Buoyancy is needed high up at each side of a pool-floor robot, so that it sinks the right way up. X is travel, Y across, Z up, in mm.
- Lift at least 4.5 N each, in water down to 3 m.
- Inboard: the chassis wall, at y = 150.5.
- Outboard: the side panel's inner face, at y = 186, 200 and 202 for z = 111, 145 and 176 in the middle; it falls back 4 mm at x = ±120.
- Ends: the shell slopes in from x = ±144 at z = 111 to ±111 at z = 176.
- Chassis ribs lie below z = 111 and above z = 176. More can be placed at the ends.
- Held without fasteners once the panel is on.
- 40,000 a year.

Lift comes from volume, so the float fills the room as far as straight cuts allow. Closed-cell foam of 150 kg/m³ takes up no water and gives 0.85 g of lift for each cm³.

The section is 45.4 x 65 mm with one bevel, 18 mm wide and 34 mm high, where the side panel draws in at the bottom. That leaves 2,645 mm². The length is 278 mm at the foot, and both ends slant 28° to follow the shell, so the mean length is about 241 mm. The volume is 637 cm³, which lifts 5.3 N near the surface; how far the foam gives at 3 m is to be tested.

Every face is flat. The float can therefore be sawn from a long bevelled bar with two slanted cuts, and needs no mould. It has no holes: the wall, the ribs and the panel shut it in.

The model, in build123d:

```python
"""Side float."""

from functools import cache
from build123d import *

SIDE_FLOAT = [(150.6, 111), (178, 111), (196, 145), (196, 176), (150.6, 176)]  # its section (y, z)
SIDE_FLOAT_X, SIDE_FLOAT_MITRE = 139, 28  # half its length at the foot


def across(y):
    """The plane at y on which a sketch is drawn in (x, z); its normal is -Y."""
    return Plane.XZ.offset(-y)


@cache
def make_side_float():
    """High up behind each side panel, so that the robot sinks the right way up."""
    low, high = SIDE_FLOAT[0][1], SIDE_FLOAT[-1][1]
    with BuildPart() as p:
        with BuildSketch(Plane.YZ):
            Polygon(*SIDE_FLOAT, align=None)
        extrude(amount=SIDE_FLOAT_X, both=True)
        with BuildSketch(across(200)):
            with Locations((0, (low + high) / 2)):
                Trapezoid(2 * SIDE_FLOAT_X, high - low, 90 - SIDE_FLOAT_MITRE)
        extrude(amount=60, mode=Mode.INTERSECT)
    return p.part


result = make_side_float()
```
